- Last gear of a toy's wheel drive: it turns the wheel's axle at 150 rpm, a third of its pinion's speed.
- Heights are from the pad in the gearbox floor.
- Pinion: nylon, 10 teeth, module 0.6, 20 degrees, profile shift +0.3, 12 mm from the axle, teeth from 0.25 to 3.15 mm.
- On the pinion's shaft, a gear 18.7 mm across follows directly, from 3.15 to 5.55 mm.
- A boss on the lid faces the pad at 5.85 mm.
- Steel axle: 2.5 mm, knurled from 0.85 to 4.85 mm. The gear must not slip on it.
- Torque: up to 0.18 N m. A clutch beyond the gear is set to let go at 0.15 N m, and its friction may raise that by a fifth.
- Greased, indoors, 200,000 a year.

A 3:1 step from 10 teeth gives 30 teeth, and a profile shift of −0.3 cancels the pinion's, so the centres stay at 12 mm. Acetal runs well against the nylon pinion, and injection moulding gives teeth and hub in one shot.

The teeth are 2.4 mm wide. At 0.18 N m they carry 180 / 9 = 20 N. With a form factor near 0.33 that is 20 / (2.4 × 0.6 × 0.33) = 42 MPa at the root, below acetal's yield of some 65. That factor holds for rounded roots. With sharp corners it would be near 0.25 and the stress 56 MPa, and acetal cracks from such a notch. So the roots have a radius of 0.2 mm. It clears the pinion, whose tips stay 0.21 mm off the root circle.

The knurl needs more length than the teeth offer, so a hub continues beside the neighbouring gear. That gear's tips pass 2.64 mm from the axle's centre. A hub of 4.5 mm diameter clears them by 0.4 mm and leaves 1 mm of wall round the 2.46 mm bore. The bore is 5.5 mm long and covers the whole knurl.

A low collar underneath and the hub's end above leave 0.15 mm to pad and boss, so the toothed faces do not rub.

CAD program (build123d, mm):

```python
"""Axle gear. Z = 0 is the lower face of its teeth, 0.35 above the pad in the gearbox floor; the hub points up."""

import math
from build123d import *

DRAFT = 1  # degrees
SLOPE = math.tan(math.radians(DRAFT))
LEAD_IN = 0.3
AXLE_D = 2.5
MODULE = 0.6
LARGE_TEETH = 30
SHIFT = 0.3
BACKLASH = 0.1
ROOT_R = 0.2  # in the corners between the teeth, where acetal would crack from a notch
GEAR_T = 2.4
GEAR_STEP = 2.8


def post(at, d, z0, z1, slope=SLOPE):
    """A boss or a core pin, d across at z0, that narrows toward z1."""
    base, length = Plane((*at, z0), x_dir=(0.6, 0.8, 0), z_dir=(0, 0, z1 - z0)), abs(z1 - z0)
    return Solid.make_cone(d / 2, d / 2 - slope * length, length, base) if slope else Solid.make_cylinder(d / 2, length, base)


def polar(at, r, angle):
    return at[0] + r * math.cos(math.radians(angle)), at[1] + r * math.sin(math.radians(angle))


def rod(at, d, z0, z1):
    return post(at, d, z0, z1, 0)


def turned(profile):
    """A solid of revolution about Z from its profile (radius, z)."""
    with BuildPart() as part:
        with BuildSketch(Plane.XZ):
            with BuildLine():
                Polyline(*profile, close=True)
            make_face()
        revolve(axis=Axis.Z)
    return part.part.solid()


def spur_gear(teeth, shift, z0, z1):
    """Involute teeth of 20 degrees. A small gear has a tooth on X, a large one a gap."""
    pitch, pressure = MODULE * teeth / 2, math.radians(20)
    base, root, tip = pitch * math.cos(pressure), pitch + MODULE * (shift - 1.25), pitch + MODULE * (shift + 0.9)
    involute = lambda r: math.tan(a := math.acos(min(base / r, 1))) - a
    half = lambda r: math.degrees((MODULE * (math.pi / 2 + 2 * shift * math.tan(pressure)) - BACKLASH / 2) / (2 * pitch) + involute(pitch) - involute(r))
    edges = []
    for k in range(teeth):
        middle = (k + 0.5 * (teeth == LARGE_TEETH)) * 360 / teeth
        spot = lambda r, side, turn=0: (*polar((0, 0), r, middle + turn + side * half(r)), z0)
        radii = (base, base + 0.4 * (tip - base), tip)
        edges += [Edge.make_line(spot(root, -1), spot(base, -1)), Edge.make_three_point_arc(*[spot(r, -1) for r in radii]), Edge.make_line(spot(tip, -1), spot(tip, 1)),
                  Edge.make_three_point_arc(*[spot(r, 1) for r in radii[::-1]]), Edge.make_line(spot(base, 1), spot(root, 1)),
                  Edge.make_line(spot(root, 1), spot(root, -1, 360 / teeth))]
    return Solid.extrude(Face(Wire(edges)), (0, 0, z1 - z0))


def bore(d, z0, z1):
    """A through bore with a lead-in at z0."""
    way = math.copysign(1, z1 - z0)
    return turned([(0, z0), (d / 2 + LEAD_IN, z0), (d / 2, z0 + LEAD_IN * way), (d / 2, z1), (0, z1)])


with BuildPart() as gear:
    add(spur_gear(LARGE_TEETH, -SHIFT, 0, GEAR_T))
    fillet(gear.edges().filter_by(Axis.Z).sort_by(SortBy.DISTANCE)[:2 * LARGE_TEETH], ROOT_R)  # the upright edges nearest the axle are the roots' corners
    add([post((0, 0), 4.5, GEAR_T, 2 * GEAR_STEP - 0.25), rod((0, 0), 4.5, -0.2, 0)])
    add(bore(AXLE_D - 0.04, -0.2, 8), mode=Mode.SUBTRACT)

result = gear.part
```
